Two of these drive the rubber tracks of a 285 kg slope mower, so 1,000 are needed a year. The track has a 60 mm pitch, cords 5 mm below its inner face, pockets 26 mm long, 16 wide and 10.5 deep, and two rows of 22 mm high horns that stand 32 mm apart; it should run at about 47 m/min when the shaft turns at 79 rpm. The shaft is 30 mm in diameter with an 8 × 7 × 50 key, and clamps the hub between a sleeve 38 mm inboard of the track's middle and a washer 18 mm outboard. Torque is 130 N·m rated and 260 peak, in mud and grit.

At 79 rpm, 47 m/min means about 600 mm a turn, which is ten pitches and so ten teeth. A rim radius of 91 mm puts the cords at 96.

The shape is a long hub, a thin web and a wide rim, which casting gives with little waste. Ductile iron takes the key's pressure: 260 N·m at 15 mm is 17.3 kN, on 42 × 3 mm about 138 MPa. The mould parts on the middle plane, with 2° of draft, and five windows lighten the 12 mm web.

The rim is 30 mm wide and has 1 mm of play to each row of horns. The teeth are 12 mm thick in 16 mm pockets, with 2 mm each side, so the horns guide the track before a tooth can rub. The teeth narrow to about 8 mm at their tips to find the pockets. The 68 mm hub stays well inside the horns' tips. Hub faces and bore are machined, and the keyway is broached.

The part in CadQuery (millimetres):

```python
"""Sprocket."""

import math
import cadquery as cq


def tan(degrees):
    return math.tan(math.radians(degrees))


SIDES = (1, -1)  # the two sides of the middle plane
TOOTH_W = 12
TOOTH_TIP_W = 8
SPROCKET_R = 91
TEETH = 10
TOOTH_H = 10
SPOKES = 5
SPROCKET_HUB_D, SPROCKET_HUB = 68, (-38, 18)  # the hub's faces, outward from the middle of the track
RIM_W = 30
DRIVE_BEARING = (30, 55, 13)
SHAFT_D = DRIVE_BEARING[0]
KEY_W = 8
KEY_H = 7
KEY_SINK = 4
KEYWAY = SHAFT_D / 2 - KEY_SINK + KEY_H + 0.3


def sprocket_tooth():
    """A tooth with draft to both sides of the middle plane."""
    points = [(SPROCKET_R - 6, -13), (SPROCKET_R + TOOTH_H, -6), (SPROCKET_R + TOOTH_H, 6), (SPROCKET_R - 6, 13)]
    profile = cq.Face.makeFromWires(cq.Wire.makePolygon([cq.Vector(*p) for p in points], close=True))
    profile = profile.fillet2D(2, profile.Vertices())
    depth = TOOTH_W / 2
    upper = cq.Solid.extrudeLinear(profile, cq.Vector(0, 0, depth), 2)

    middle, center = profile.outerWire(), profile.Center()
    side = middle.moved(cq.Location(center * -1)).offset2D(-depth * tan(2), "intersection")[0]
    edges = side.moved(cq.Location(center + cq.Vector(0, 0, -depth))).Edges()

    # a spline along one flank makes that flank a spline surface, which rounds its corner at the rim with a patch
    flank = max((edge for edge in edges if edge.geomType() == "LINE"), key=lambda edge: edge.Center().y)
    others = [edge for edge in edges if not edge.isSame(flank)]
    spline = cq.Edge.makeSpline([flank.startPoint(), flank.endPoint()])
    lower = cq.Solid.makeLoft([middle, cq.Wire.assembleEdges([*others, spline])])
    return lower.fuse(upper).clean()


def sprocket_casting(stock=0):
    """Parted on its middle plane, with 2 degrees of draft; stock is left on the hub's faces."""
    low, high = SPROCKET_HUB[0] - stock, SPROCKET_HUB[1] + stock
    draft, web, rim, rim_in = tan(2), 6, RIM_W / 2, SPROCKET_R - 13

    def half(face, way):
        return [(SPROCKET_HUB_D / 2 - abs(face) * draft, face), (SPROCKET_HUB_D / 2 - web * draft, way * web), (rim_in, way * web),
                (rim_in + (rim - web) * draft, way * rim), (SPROCKET_R - rim * draft, way * rim)]

    section = (
        cq.Sketch()
        .polygon([(0, low), *half(low, -1), (SPROCKET_R, 0), *half(high, 1)[::-1], (0, high), (0, low)])
        .vertices(cq.selectors.BoxSelector((1, -web - 1, -1), (rim_in + 1, web + 1, 1)))
        .fillet(3)
    )
    casting = cq.Workplane("XZ").placeSketch(section).revolve(360, (0, 0, 0), (0, 1, 0))

    windows = (
        cq.Sketch()
        .circle(rim_in - 3.5)
        .circle(SPROCKET_HUB_D / 2 + 3.5, mode="s")
        .parray(0, 0, 360, SPOKES)
        .polygon([(25, -15), (rim_in + 3, -9), (rim_in + 3, 9), (25, 15), (25, -15)], mode="s")
        .reset()
        .vertices()
        .fillet(4)
    )
    depth = web + 1
    for window in windows:
        inner = window.outerWire()
        outer = inner.offset2D(depth * draft, "intersection")[0]
        for side in SIDES:
            casting = casting.cut(cq.Solid.makeLoft([inner, outer.moved(cq.Location((0, 0, side * depth)))]))

    tooth = sprocket_tooth()
    teeth = [tooth.moved(cq.Location((0, 0, 0), (0, 0, 1), i * 360 / TEETH)) for i in range(TEETH)]
    casting = cq.Workplane(obj=casting.val().fuse(*teeth).clean())

    def at_root(edge):
        """Whether the edge is one where a tooth meets the rim."""
        center = edge.Center()
        return 1 < abs(center.z) < TOOTH_W / 2 + 0.1 and abs(math.hypot(center.x, center.y) - SPROCKET_R) < 1.5

    casting = casting.edges().filter(at_root).fillet(2)

    # the teeth's sides lead into the pockets
    root, tip = SPROCKET_R + 3, SPROCKET_R + TOOTH_H + 0.5
    lead = (
        cq.Workplane("XZ")
        .polyline([(root, TOOTH_W / 2 + 0.1), (tip, TOOTH_TIP_W / 2), (tip, TOOTH_W / 2 + 0.1)])
        .close()
        .revolve(360, (0, 0, 0), (0, 1, 0))
    )
    return casting.cut(lead).cut(lead.mirror("XY"))


sprocket = (
    sprocket_casting()
    .cut(cq.Workplane("XY").circle(SHAFT_D / 2).extrude(45, both=True))
    .cut(cq.Workplane("XY", origin=(KEYWAY - 10, 0, 0)).box(10, KEY_W, 90, centered=(False, True, True)))
)

result = sprocket
```
